A ball-spline nut has to be fixed to the top of a thin tube in a robot's telescopic shaft. From the nut's lower end, the nut is 31 mm in diameter and reaches up 50 mm, with a keyway for a 4 × 4 × 20 mm key at mid-length, its floor 13.5 mm from the axis. The tube, 24 mm outside over its top 16 mm and 28 mm across its corners further down, ends 14 mm below; between them lie a soft ring of 28 × 12 mm and a 2.5 mm steel washer, which a piston strikes from below with about 1.5 kN. The tube has a 4 mm vent 22 mm below the datum. When the shaft is shut, the next tube's guide stops against the sleeve's lower end, 30 mm below the datum. Torque is 36 N m. A cover passes 18.8 mm from the axis. Sixty are needed a year.

The passing cover leaves little room, so the sleeve is a plain 36 mm cylinder, 80 mm long, turned from 6061. That leaves a 2.5 mm wall round the nut. All three bores are cut in one chucking, which keeps nut and tube in line.

The top bore is 31.03 mm, 50 mm deep. The middle room is 28.3 mm and 14 mm deep; ring and washer together measure 14.5 mm, so they are nipped and can't rattle. The lower socket is 24.1 mm, 16 mm deep, with 0.05 mm of adhesive all round the tube.

A slot through the wall takes the key, which is bonded in from outside. Torque presses its straight side with 2.2 kN on about 16 × 2 mm, 68 MPa. The piston's blow presses its end harder: 1,500 N / (4 × 2 mm) = 188 MPa, under the yield near 240 MPa but the part's highest stress, which the bond helps to share. A 4 mm cross hole continues the vent.

The part in CadQuery (millimetres):

```python
"""Tube sleeve. Holds the spline's nut and the piston's buffer on the middle tube, and is slim enough to pass the cover; z from the nut's lower end."""

import cadquery as cq

LEAD = 0.5  # lead-in of bores and spigots
GLUE = 0.1
YOKE_L = 34
SHAFT_SHORTEST = 507  # the telescopic shaft between its joints' crosses, fully shut
PAD_T = 12
PAD_WASHER, PAD_ROOM, PAD_PLAY = (17, 28, 2.5), 14, 0.3  # the piston meets a washer in the sleeve, and its ring lies nipped between that and the nut
OUTER_D = 36
SPLINE_NUT, SPLINE_LENGTH, SPLINE_KEYWAY = 31, 50, (4, 2, 20)  # ball spline 16
KEY_PLAY = 0.04
MIDDLE_FLATS = 24
SLEEVE_LAP = 16
SPLINE_TOP = SHAFT_SHORTEST - YOKE_L - PAD_T
NUT_END = SPLINE_TOP - SPLINE_LENGTH
MIDDLE_END = NUT_END - PAD_ROOM


def seat(d, depth):
    """A bore with its lead-in, down from z = 0."""
    return (
        cq.Workplane("XZ")
        .polyline([(0, 0), (d / 2 + LEAD, 0), (d / 2, -LEAD), (d / 2, -depth), (0, -depth)])
        .close()
        .revolve(360, (0, 0), (0, 1))
    )


SLEEVE_BORE, MIDDLE_SEAT, KEYWAY_FLOOR = SPLINE_NUT + 0.03, MIDDLE_FLATS + GLUE, SPLINE_NUT / 2 - SPLINE_KEYWAY[1]
PAD_BORE, SLEEVE_START = PAD_WASHER[1] + PAD_PLAY, -PAD_ROOM - SLEEVE_LAP
VENT_D, VENT_AT = 4, MIDDLE_END - SLEEVE_LAP / 2  # the shaft breathes through sleeve and tube; a pin in this hole clocks the two for bonding


def key_outline(play=0):
    """On the floor of the nut's keyway; z from the nut's end."""
    width, depth, length = SPLINE_KEYWAY
    floor = cq.Plane(origin=(0, KEYWAY_FLOOR, SPLINE_LENGTH / 2), xDir=(0, 0, 1), normal=(0, 1, 0))
    return cq.Workplane(floor).slot2D(length + play, width + play)


vent = (
    cq.Workplane("XZ", origin=(0, 0, VENT_AT - NUT_END))
    .circle(VENT_D / 2)
    .extrude(OUTER_D, both=True)
)

sleeve = (
    cq.Workplane("XY", origin=(0, 0, SLEEVE_START))
    .circle(OUTER_D / 2)
    .extrude(SPLINE_LENGTH - SLEEVE_START)
    .cut(seat(MIDDLE_SEAT, SLEEVE_LAP).rotate((0, 0, 0), (1, 0, 0), 180).translate((0, 0, SLEEVE_START)))
    .cut(seat(PAD_BORE, PAD_ROOM))
    .cut(seat(SLEEVE_BORE, SPLINE_LENGTH).translate((0, 0, SPLINE_LENGTH)))
    .cut(key_outline(KEY_PLAY).extrude(OUTER_D / 2))
    .cut(vent)
)

result = sleeve
```
